- Guides a sliding plate at a fixed distance behind a bracket.
- Datum: the bracket's rear face.
- Bracket: 2.5 mm sheet. An M4 x 10 countersunk screw comes through it from the front and must come out again for service.
- Slider: 2.5 mm plate, from 13 to 15.5 mm off the datum, with 6.4 mm wide slots. It needs 0.25 mm play on each face.
- A 12 x 1 mm washer with a 4.3 mm hole keeps the slider on, permanently.
- Side load: about 160 N at the slider.
- Three per product, so 60,000 a year.

Sixty thousand small stepped pieces a year justify a cold header, so the post is C10C wire, extruded, upset and then tapped.

The body is a hexagon, 10 mm across flats, so a spanner can hold it while the screw is driven. It is 12.75 mm long and its end forms the front guide face. A 6 mm runner, 3 mm long, follows and gives the 2.5 mm slider its 0.25 mm on each side.

The last step is a 4 mm tail. It takes the washer and is riveted over it to a 6 mm head. The steel is left soft for that.

The screw reaches 7.5 mm into the post. The thread is 9 mm deep in an 11 mm drilling, so the screw cannot bottom before it clamps.

The part in build123d (millimetres):

```python
"""Guide post, drawn with its tail riveted. z = 0 is the bracket's rear face, and the post runs back to -z.

Only SLIDER_Z counts from the bracket's front face, to the slider's back.
With staked = False the tail is straight, as the washer needs it.
"""

from build123d import *

SHEET = 2.5
RUNNER_D = 6
POST_FLATS, POST_TAIL, POST_HEAD, POST_WASHER = 10, 4, (6, 1.5), (4.3, 12, 1)
POST_TAP, POST_DRILL = 9, 11
SLIDER_Z, SLIDER_PLAY = -18, 0.25
STAND_OFF = -SLIDER_Z - 2 * SHEET


def level(z):
    return Plane.XY.offset(z)


def turned(*outline):
    """A round piece from the (radius, z) corners of its outline."""
    with BuildPart() as piece:
        with BuildSketch(Plane.XZ):
            Polygon(*outline, align=None)
        revolve(axis=Axis.Z)
    return piece.part


def stepped(z, *steps):
    """The outline of (diameter, length) steps that run back from z."""
    outline = [(0, z)]
    for d, length in steps:
        outline += [(d / 2, z), (d / 2, z - length)]
        z -= length
    return outline + [(0, z)]


def drilled(d, z, depth):
    return turned((0, z), (d / 2, z), (d / 2, z - depth), (0, z - depth - 0.3 * d))


def rivet_tail(d, grip, head, staked):
    return [(d, grip), head] if staked else [(d, grip + head[1] * (head[0] / d) ** 2)]


def post_outline(staked=True):
    return stepped(0, (POST_FLATS, STAND_OFF - SLIDER_PLAY), (RUNNER_D, SHEET + 2 * SLIDER_PLAY),
                   *rivet_tail(POST_TAIL, POST_WASHER[2], POST_HEAD, staked))


staked = True

with BuildPart() as post:
    add(turned(*post_outline(staked)).split(level(SLIDER_PLAY - STAND_OFF), Keep.BOTTOM))
    with BuildSketch():  # a spanner holds the post while its screw is driven
        RegularPolygon(POST_FLATS / 2, 6, major_radius=False)
    extrude(amount=SLIDER_PLAY - STAND_OFF)
    add(drilled(3.3, 0, POST_DRILL), mode=Mode.SUBTRACT)
    CounterSinkHole(2, 2.5, POST_TAP, 90)  # M4

result = post.part
```
